Between elbow and wrist of a robot, this link carries the wrist in a fork. From the wrist centre, y runs back and x left. At y = 490 a Ø142 reducer output with a 100 mm pilot turns the link, by twelve M5 on 131 mm. The wrist's barrel spans x = -52 to 46 and tilts 115° each way, sweeping a 114 mm radius. Its reducer (Ø72 body, Ø93 flange, eight M4 on 82 mm) seats at x = 62; a hollow Ø52 trunnion with four M4 on 63 mm seats at x = -64. A 60 mm square motor, 108 mm long, lies across at y = 172.5 and drives the reducer by a 9 mm belt at x = 82.5. Its plate slides under four M5 at x = 62, and a tensioner screw in the plate pushes off a Ø8 pin at y = 88. A Ø20 harness runs down the axis, through a steel tube pressed 24 mm deep into a Ø34 seat in the root, to a clamp at y = 278. A 68 × 72 mm socket plate sits on top, at z = 77. Bending peaks at 612 Nm; IP54; 400 a year.

A fork, a motor room and a cable way in one light piece make a cored sand casting, in A356.

Behind, the link is a tube of Ø97 with a 6 mm wall. At 612 Nm it sees 612,000 / 36,800 mm³ = 17 MPa. It flares to Ø154 at the root for the screws on 131 mm. In front it swells smoothly into the fork, whose room takes the motor crosswise.

The fork's root lies at y = 120, about 6 mm beyond the wrist's sweep. The left cheek is deep, x = 48 to 94, because reducer and belt lie in a milled room 32 mm deep. The right cheek only holds the trunnion and cables, so it ends at x = -79. Both rooms keep a flat rim of about 10 mm for a sealed cover.

Windows through the cheeks and the open root support the core, and later let in motor and harness.

The part in build123d (millimetres):

```python
"""Forearm."""

import math
from collections import namedtuple
from functools import cache
from build123d import *

ELBOW_RISE = 105  # J3 to the forearm's axis
FOREARM_LENGTH = 750  # J3 to the wrist centre, along J4
STOCK = 3  # machining allowance on castings
DRAFT = math.tan(math.radians(1.5))
LEAD = 0.5  # lead-in chamfer of seats
GROOVE_W = 2  # for an O-ring of 1.5
ZERO_KEY = 5
POINT, JIG_POINT = math.tan(math.radians(20)), math.tan(math.radians(31))  # 140 degree drills on the mill, 118 in the jig
PITCH = {3: 0.5, 4: 0.7, 5: 0.8, 6: 1, 8: 1.25, 10: 1.5, 12: 1.75, 16: 2}
TAP_DRILL = {3: 2.5, 4: 3.3, 5: 4.2, 6: 5, 8: 6.8, 10: 8.5, 12: 10.2}
CLEAR = {3: 3.4, 4: 4.5, 5: 5.5, 6: 6.6, 8: 9, 10: 11, 16: 17.5}
CENTRE = [(0, 0)]


def point(axis, level, u, v):
    return {"x": (level, u, v), "y": (u, level, v), "z": (u, v, level)}[axis]


def sense(way):
    """ "-X" gives ("x", -1)."""
    return way[1].lower(), int(way[0] + "1")


def at_angle(radius, angle, centre=(0, 0)):
    return centre[0] + radius * math.cos(math.radians(angle)), centre[1] + radius * math.sin(math.radians(angle))


def ring(pcd, count, start=0, centre=(0, 0)):
    return [at_angle(pcd / 2, start + 360 * k / count, centre) for k in range(count)]


def grid(us, vs):
    return [(u, v) for u in us for v in vs]


def oblong(u0, u1, v0, v1, radius=0):
    return [(u0, v0, radius), (u1, v0, radius), (u1, v1, radius), (u0, v1, radius)]


def square(side, radius=0, centre=(0, 0)):
    return oblong(centre[0] - side / 2, centre[0] + side / 2, centre[1] - side / 2, centre[1] + side / 2, radius)


def disc(d, centre=(0, 0)):
    return square(d, d / 2, centre)


def both_v(half):
    """The whole of an outline that is symmetric about v = 0."""
    return half + [(c[0], -c[1], *c[2:]) for c in reversed(half) if c[1]]


def bends(corners):
    """For each corner: the ways in and out, and the angle between them (left is positive)."""
    spots = [complex(*c[:2]) for c in corners]
    ways = [(b - a) / abs(b - a) for a, b in zip(spots, spots[1:] + spots[:1])]
    return [(p, a, b, math.atan2((b / a).imag, (b / a).real)) for p, a, b in zip(spots, ways[-1:] + ways, ways)]


def arcs(corners):
    """For each corner: its arc's start, middle, end and centre, and its angle."""
    out = []
    for (p, a, b, turn), corner in zip(bends(corners), corners):
        radius = corner[2] if len(corner) > 2 else 0
        reach = radius * math.tan(abs(turn) / 2)
        centre = p - a * reach + a * 1j * math.copysign(radius, turn)
        out.append((p - a * reach, centre + (p - centre) / abs(p - centre) * radius if radius else p, p + b * reach, centre, turn))
    return out


def inset(corners, by, least=1):
    """The outline moved inward; a round corner keeps a radius of least."""
    hand = math.copysign(1, sum(turn for *_, turn in bends(corners)))
    out = []
    for (p, a, b, turn), corner in zip(bends(corners), corners):
        q = p + (a + b) / abs(a + b) * 1j * hand * by / math.cos(turn / 2)
        radius = corner[2] if len(corner) > 2 else 0
        out.append((q.real, q.imag, radius and max(radius - by * hand * math.copysign(1, turn), least)))
    return out


def face_of(corners, to_space):
    spot = lambda p: to_space(p.real, p.imag)
    edges, rounds = [], arcs(corners)
    for (start, middle, end, _, _), following in zip(rounds, rounds[1:] + rounds[:1]):
        if abs(end - start) > 1e-6:
            edges.append(Edge.make_three_point_arc(spot(start), spot(middle), spot(end)))
        if abs(following[0] - end) > 1e-6:
            edges.append(Edge.make_line(spot(end), spot(following[0])))
    return Face(Wire(edges))


def cross_section(axis, level, corners):
    return face_of(corners, lambda u, v: point(axis, level, u, v))


def lofted(axis, rows, mode=Mode.ADD, ruled=True):
    """A loft through rows of (level, outline)."""
    return loft([cross_section(axis, level, corners) for level, corners in rows], ruled=ruled, mode=mode)


def slab(axis, corners, start, end, mode=Mode.ADD):
    return extrude(cross_section(axis, start, corners), abs(end - start), point(axis, math.copysign(1, end - start), 0, 0), mode=mode)


def drafted(axis, corners, parting, *ends, mode=Mode.ADD, draft=DRAFT):
    """A prism that narrows from its parting toward one end, or toward both."""
    return lofted(axis, [(level, inset(corners, abs(level - parting) * draft)) for level in sorted((parting, *ends))], mode)


def turned(axis, profile, centre=(0, 0), mode=Mode.ADD):
    """A profile of (radius, level, corner radius) revolved about the axis."""
    outline = face_of(profile, lambda r, level: point(axis, level, centre[0] + r, centre[1]))
    return revolve(outline, Axis(point(axis, 0, *centre), point(axis, 1, 0, 0)), mode=mode)


def rods(axis, d, start, end, at=CENTRE, mode=Mode.ADD):
    circles = [Face(Wire.make_circle(d / 2, Plane(point(axis, start, *p), z_dir=point(axis, 1, 0, 0)))) for p in at]
    return extrude(circles, abs(end - start), point(axis, math.copysign(1, end - start), 0, 0), mode=mode)


def edges_where(builder, test):
    """The edges of which ends and middle pass a test of (x, y, z)."""
    return [e for e in builder.edges() if all(test(*(e @ t)) for t in (0, 0.5, 1))]


Cut = namedtuple("Cut", "kind name way level at d depth over")


def Facing(name, way, level, corners, over=STOCK + 1):
    return Cut("face", name, way, level, corners, 0, 0, over)


def Pocket(name, way, level, corners, depth, over=0):
    return Cut("pocket", name, way, level, corners, 0, depth, over)


def Bore(name, way, level, at, d, depth, over=0):
    return Cut("bore", name, way, level, at, d, depth, over)


def Seat(name, way, level, at, d, depth):
    """An H7 bore with a lead-in."""
    return Cut("seat", name, way, level, at, d, depth, 0)


def Drill(name, way, level, at, d, depth, over=0):
    return Cut("drill", name, way, level, at, d, depth, over)


def Ream(name, way, level, at, d, depth):
    return Cut("ream", name, way, level, at, d, depth, 0)


def Tap(name, way, level, at, m, depth, over=0):
    return Cut("tap", name, way, level, at, m, depth, over)


def pilot_hole(cut):
    """Diameter and depth of the hole that is drilled first."""
    if cut.kind == "tap":
        return TAP_DRILL[cut.d], cut.depth + 3 * PITCH[cut.d]
    return (round(cut.d, 1) - (0.2 if cut.d < 13 else 0.5), cut.depth + 1.5) if cut.kind == "ream" else (cut.d, cut.depth)


def cutters(cut):
    """The solids that a machined feature takes away."""
    axis, sign = sense(cut.way)
    if cut.kind in ("face", "pocket"):
        return [Solid.extrude(cross_section(axis, cut.level - sign * cut.depth, cut.at), point(axis, sign * (cut.depth + cut.over), 0, 0))]
    r, (pilot, deep) = cut.d / 2, pilot_hole(cut)
    mouth = [(0, -cut.over), (r + LEAD, 0), (r, LEAD)] if cut.kind == "seat" else [(0, -cut.over), (r, -cut.over)]
    below = [(pilot / 2, cut.depth), (pilot / 2, deep)] if cut.kind in ("tap", "ream") else []
    tip = deep + pilot / 2 * {"drill": POINT, "tap": POINT, "ream": POINT, "jig": JIG_POINT}.get(cut.kind, 0)
    profile = {
        "lead": [(0, 0), (r + cut.depth, 0), (r, cut.depth), (0, cut.depth)], "groove": oblong(r - GROOVE_W, r, 0, cut.depth),
    }.get(cut.kind, [*mouth, (r, cut.depth), *below, (0, tip)])
    one = Solid.revolve(
        face_of(profile, lambda radius, down: point(axis, cut.level - sign * down, radius, 0)), 360, Axis((0, 0, 0), point(axis, 1, 0, 0)),
    )
    return [Pos(point(axis, 0, *p)) * one for p in cut.at]


def machine(cuts, place=Location()):
    for cut in cuts:
        add([place * tool for tool in cutters(cut)], mode=Mode.SUBTRACT)


def sealed_seat(name, way, level, centre, d, depth, cord):
    """A spigot's seat, with a step at its mouth for the O-ring that lies round the spigot."""
    step = 0.75 * cord
    return [
        Bore(f"{name} O-ring step", way, level, [centre], d + 2.8 * cord, step),
        Seat(f"{name} seat", way, level - sense(way)[1] * step, [centre], d, depth - step),
    ]


def zero_notch(way, level, u0, u1, v0, v1, depth):
    return Pocket("zero notch", way, level, oblong(u0, u1, v0, v1, 2), depth)


Clamp = namedtuple("Clamp", "bore pitch height hole", defaults=[CLEAR[5]])
J3_MOTOR_SEAT = 30
NOSE_R = 78
J4_FACE = -260
J4_PILOT = 100
J4_OUTPUT_SCREWS = ring(131, 12, 15)
ROOT, TUBE_R, FORK_ROOT = FOREARM_LENGTH + J4_FACE, 48.5, 120
LEFT_CHEEK, RIGHT_CHEEK = (48, 94), (-58, -79)  # inner and outer faces
BELT_SIDE = [(-55.5, 0, 0), *both_v([(-54, 49, 6), (-8, 66, 80), (164, 70, 170), (239, 43, 70), (271, 0, 42)])]
CABLE_SIDE = both_v([(-45.5, 42, 45), (150, 62, 150), (226, 44, 50), (254, 0, 36)])
RIM = 10
BELT_COVER_SCREWS = both_v([(-48, 45), (40, 62), (127, 64), (206, 50), (256, 0)])
CABLE_COVER_SCREWS = [(-41, 0), *both_v([(20, 44), (130, 55), (205, 44), (242, 0)])]
J5_SEAT = 62
J5_FLANGE = 93
J5_HOUSING = 72
J5_CASE_SCREWS = ring(82, 8, 22.5)
J5_PLATE_SCREWS = both_v([(127, 36), (226, 14)])  # all clear of the belt, which is taut when they are tightened
ANVIL_AT, ANVIL_GRIP = (88, 0), 8  # the tensioner pushes on this pin, which the belt cover keeps in its hole
TRUNNION_SEAT, TRUNNION, TRUNNION_SCREWS = -64, 52, ring(63, 4, 45)
USER_FACE = 77
USER_SIZE = oblong(-14, 54, 126, 198, 5)
USER_WINDOW = oblong(-3, 43, 137, 187, 9)
USER_SCREWS = grid((-8, 48), (132, 192))
J4_TUBE_SEAT, J4_TUBE_GRIP, FOREARM_EARTH, LEAD_CLIP_AT = 34, 24, (127, -36), (127, 34)
J4_CLAMP, ELBOW_CLAMP_AT, FOREARM_CLAMP_AT, FOREARM_CLAMP_SEAT = Clamp(18, 44, J3_MOTOR_SEAT, 5), (98, ELBOW_RISE), (278, 0), -48
ELBOW_CLAMP_SCREWS, FOREARM_CLAMP_SCREWS = (ring(J4_CLAMP.pitch, 2, 90, at) for at in (ELBOW_CLAMP_AT, FOREARM_CLAMP_AT))
J5_ZERO_FLOOR = 43  # the notches in cheek and barrel line up while the flange hangs square to the forearm
FORK_ROWS = [
    (100, -70, 82, 73, 20), (150, -70, 82, 74, 22), (200, -68, 78, 69, 30), (245, -62, 68, 60, 42), (285, -52, 54, 51, 46),
    (320, -44, 44, 44, 42),
]
FORK_ROOM_ROWS = [
    (133, -57, 48, 66, 16), (165, -57, 48, 67, 16), (200, -57, 48, 63, 24), (245, -54, 48, 53, 36), (285, -45, 46, 44, 40),
    (320, -38, 38, 38, 36),
]
TUBE_PROFILE = [(0, 270), (TUBE_R, 270), (TUBE_R, ROOT - 34, 14), (NOSE_R - 1, ROOT - 13, 8), (NOSE_R - 1, ROOT + 2 * STOCK), (0, ROOT + 2 * STOCK)]
TUBE_ROOM = [
    (0, 280), (TUBE_R - 6, 280), (TUBE_R - 6, ROOT - 22, 8), (25, ROOT - 22, 4), (24, ROOT - 10 - J4_TUBE_GRIP, 2),
    (13, ROOT - 10 - J4_TUBE_GRIP), (13, ROOT + 40), (0, ROOT + 40),
]
MOTOR_WINDOW, CABLE_WINDOW = oblong(137, 219, -37, 37, 8), oblong(140, 222, -28, 28, 14)  # in the cheeks
FOREARM_LEFT = [
    Facing("belt cover face", "+X", LEFT_CHEEK[1], inset(BELT_SIDE, -3), STOCK + 2),
    Pocket("belt room", "+X", LEFT_CHEEK[1], inset(BELT_SIDE, RIM, 10), LEFT_CHEEK[1] - J5_SEAT),
    Bore("room for the case", "+X", LEFT_CHEEK[1], CENTRE, J5_FLANGE + 2, LEFT_CHEEK[1] - J5_SEAT),
    Seat("J5 case seat", "+X", J5_SEAT, CENTRE, J5_HOUSING, 16),
    Tap("case screws", "+X", J5_SEAT, J5_CASE_SCREWS, 4, 9),
    Tap("motor plate screws", "+X", J5_SEAT, J5_PLATE_SCREWS, 5, 10),
    Ream("tensioner's anvil", "+X", J5_SEAT, [ANVIL_AT], 8, ANVIL_GRIP),
    Tap("belt cover screws", "+X", LEFT_CHEEK[1], BELT_COVER_SCREWS, 3, 8),
]
FOREARM_RIGHT = [
    Facing("cable cover face", "-X", RIGHT_CHEEK[1], inset(CABLE_SIDE, -3), STOCK + 2),
    Pocket("cable room", "-X", RIGHT_CHEEK[1], inset(CABLE_SIDE, RIM - 1, 10), TRUNNION_SEAT - RIGHT_CHEEK[1]),
    Seat("trunnion seat", "-X", TRUNNION_SEAT, CENTRE, TRUNNION, 8),
    Tap("trunnion screws", "-X", TRUNNION_SEAT, TRUNNION_SCREWS, 4, 8),
    Tap("earth screw", "-X", TRUNNION_SEAT, [FOREARM_EARTH], 5, 10),
    Tap("lead clip screw", "-X", TRUNNION_SEAT, [LEAD_CLIP_AT], 4, 9),
    Bore("harness clamp screw seats", "-X", FOREARM_CLAMP_SEAT, FOREARM_CLAMP_SCREWS, 11, 0, 8),
    Drill("harness clamp screws", "-X", FOREARM_CLAMP_SEAT, FOREARM_CLAMP_SCREWS, CLEAR[5], 1 - FOREARM_CLAMP_SEAT - J4_CLAMP.height),
    zero_notch("-X", -NOSE_R, ROOT - 8, ROOT + 12, -ZERO_KEY / 2, ZERO_KEY / 2, 3),
    Tap("cable cover screws", "-X", RIGHT_CHEEK[1], CABLE_COVER_SCREWS, 3, 8),
]
FOREARM_ABOVE = [
    Facing("user plate face", "+Z", USER_FACE, inset(USER_SIZE, -3)),
    Pocket("user window", "+Z", USER_FACE, USER_WINDOW, 16),
    Tap("user plate screws", "+Z", USER_FACE, USER_SCREWS, 4, 8),
    zero_notch("+Z", J5_ZERO_FLOOR + 5, RIGHT_CHEEK[0] - 8, RIGHT_CHEEK[0] + 6, -ZERO_KEY / 2, ZERO_KEY / 2, 5),
]
FOREARM_BEHIND = [
    Facing("root face", "+Y", ROOT, disc(2 * NOSE_R + 2), STOCK + 3),
    *sealed_seat("J4 output", "+Y", ROOT, (0, 0), J4_PILOT, 6, 1.5),
    Seat("cable tube seat", "+Y", ROOT - 6, CENTRE, J4_TUBE_SEAT, J4_TUBE_GRIP),
    Bore("cable way", "+Y", ROOT - 6 - J4_TUBE_GRIP, CENTRE, J4_TUBE_SEAT - 4, 6),
    Tap("J4 output screws", "+Y", ROOT, J4_OUTPUT_SCREWS, 5, 12),
]


def fork_loft(rows):
    lofted("y", [(y, oblong(right, left, -half, half, r)) for y, right, left, half, r in rows], ruled=False)


@cache
def forearm_outside():
    with BuildPart() as body:
        fork_loft(FORK_ROWS)
        slab("x", BELT_SIDE, 38, LEFT_CHEEK[1] + 2 * STOCK)
        slab("x", CABLE_SIDE, RIGHT_CHEEK[1] - 2 * STOCK, -36)
        drafted("z", oblong(RIGHT_CHEEK[0], LEFT_CHEEK[0], -90, FORK_ROOT, 10), 0, -90, 90, mode=Mode.SUBTRACT, draft=-DRAFT * 0.8)
        turned("y", TUBE_PROFILE)
        drafted("z", inset(USER_SIZE, -2), 60, USER_FACE + STOCK)
        drafted("z", inset(oblong(RIGHT_CHEEK[1], LEFT_CHEEK[1], -100, ROOT), -STOCK - 1), 0, -90, 90, mode=Mode.INTERSECT, draft=DRAFT * 0.8)
        # the cheeks blend into the fork's root
        fillet(edges_where(body, lambda x, y, z: (62 < x < 76 or -71 < x < -61) and FORK_ROWS[0][0] - 1 < y < FORK_ROWS[4][0]), 5)
    return body.part


@cache
def forearm_core():
    """Motor room and tube, with prints through both cheeks and the root"""
    with BuildPart() as core:
        fork_loft(FORK_ROOM_ROWS)
        turned("y", TUBE_ROOM)
        rods("x", 16, RIGHT_CHEEK[0], -J4_CLAMP.height, FOREARM_CLAMP_SCREWS, Mode.SUBTRACT)
        slab("x", MOTOR_WINDOW, 30, 70)
        slab("x", inset(BELT_SIDE, RIM + 2.5, 10), J5_SEAT + 2.5, LEFT_CHEEK[1] + 30)
        slab("x", CABLE_WINDOW, -70, -40)
        slab("x", inset(CABLE_SIDE, RIM + 1.5, 10), RIGHT_CHEEK[1] - 30, TRUNNION_SEAT - 2.5)
    return core.part


with BuildPart() as forearm:
    add(forearm_outside())
    add(forearm_core(), mode=Mode.SUBTRACT)
    machine(FOREARM_LEFT + FOREARM_RIGHT + FOREARM_ABOVE + FOREARM_BEHIND)

result = forearm.part
```
